- Spans the two walls of a toaster's conveyor, holds them apart and carries the two wires that the belt slides on.
- Wall faces: 274 mm apart. The walls are 1.5 mm sheet and can be pierced where this part needs it.
- The wires cross it 46 mm to each side of the middle and rest on top of it.
- Below the wires' underside there are 26 mm down to the belt's return run.
- Worst load: a hand presses on the belt with 100 N right above this part and one of the wires.
- One of the three in each toaster lies in the heated chamber, beside a heater, and carries only bread.
- 4,500 a year.

The load sits 91 mm from one wall and 183 mm from the other, so the bending moment is 100 × 91 × 183 / 274 = 6,080 N·mm, taking the ends as free to turn. An 8 mm round rod sees 6,080 / 50.3 = 121 MPa, well under the yield of 304 stainless, about 205 MPa. At 6 mm it would see 287 MPa and could stay bent.

The rod is a plain length of bright bar, cut to 274 mm, so its faced ends set the distance between the walls. Each end is drilled 13 mm deep and tapped M4 for 9 mm. A screw through the wall pulls the sheet flat against the end.

Round bar also suits the wires that cross it: they touch at one point, which is what a resistance weld needs. Turning is limited to facing, drilling and tapping; the outside stays as supplied.

The part in FreeCAD (millimetres):

```python
"""Tie rod."""

import FreeCAD as App
import Part
from FreeCAD import Vector

CHAMBER = 137
TIE_D = 8
TIE_THREAD = 9
TIE_DRILL = 13

upper = Part.makeCylinder(TIE_D / 2, CHAMBER, Vector(0, 0, 0), Vector(0, 0, 1))
lower = Part.makeCylinder(TIE_D / 2, CHAMBER, Vector(0, 0, 0), Vector(0, 0, -1))
rod = upper.fuse(lower)
for end in (-1, 1):
    centre = Vector(0, 0, end * CHAMBER)
    inward = Vector(0, 0, -end)
    drill = Part.makeCylinder(3.3 / 2, TIE_DRILL, centre, inward)
    thread = Part.makeCylinder(4 / 2, TIE_THREAD, centre, inward)
    rod = rod.cut(drill.fuse(thread))

result = rod
Part.show(result)
```
